In a balance with its pan on top, a level link ties the pan's stem to a fixed post and stops the pan from tipping. This is the link.

- Pivot distance 64 mm, within 0.1 mm: it must equal the spacing of the beam's knives, or the reading changes with the sample's place.
- At each end it enters a slot 1.3 mm wide in an 8 mm steel rod. The slot is open below and closed 4 mm above the pivot axis.
- The pivots are 1 mm stainless wires across the slots.
- Force along the link: up to 22 N, push or pull. It tilts 2 degrees each way.
- Friction at the pivots shows in the reading, and no oil is allowed.
- 10,000 a year.

Dry running on stainless wire suggests phosphor bronze, and the 1.3 mm slots suggest 1 mm strip, with 0.15 mm free on each side.

Pivot distance is the size that matters. Both 1.1 mm holes and the outline are therefore cut in one stroke, so the tool fixes the 64 mm and handling cannot alter it. Tumbling takes off the burrs.

The strip is 6 mm wide, which keeps its upper edge 1 mm below the slot's closed end. Pushing is the worse case for something this thin. It buckles at about π² × 110,000 × 0.5 / 64² = 132 N, six times the load. In tension, the 4.9 mm² beside a hole sees 4.5 MPa.

The ends run 2.5 mm past the holes, so nearly 2 mm of metal stands behind each pin, and their corners are rounded to 2 mm.

The model, in CadQuery:

```python
"""Check rod."""

import cadquery as cq

LOAD_ARM = 64
ROD_W, ROD_T, ROD_END = 6, 1, 2.5
WIRE_HOLE = 1.1

result = (
    cq.Workplane("XY")
    .box(LOAD_ARM + 2 * ROD_END, ROD_W, ROD_T, centered=(True, True, False))
    .edges("|Z")
    .fillet(2)
    .faces(">Z")
    .workplane(origin=(0, 0, ROD_T))
    .pushPoints([(side * LOAD_ARM / 2, 0) for side in (1, -1)])
    .hole(WIRE_HOLE)
)
```
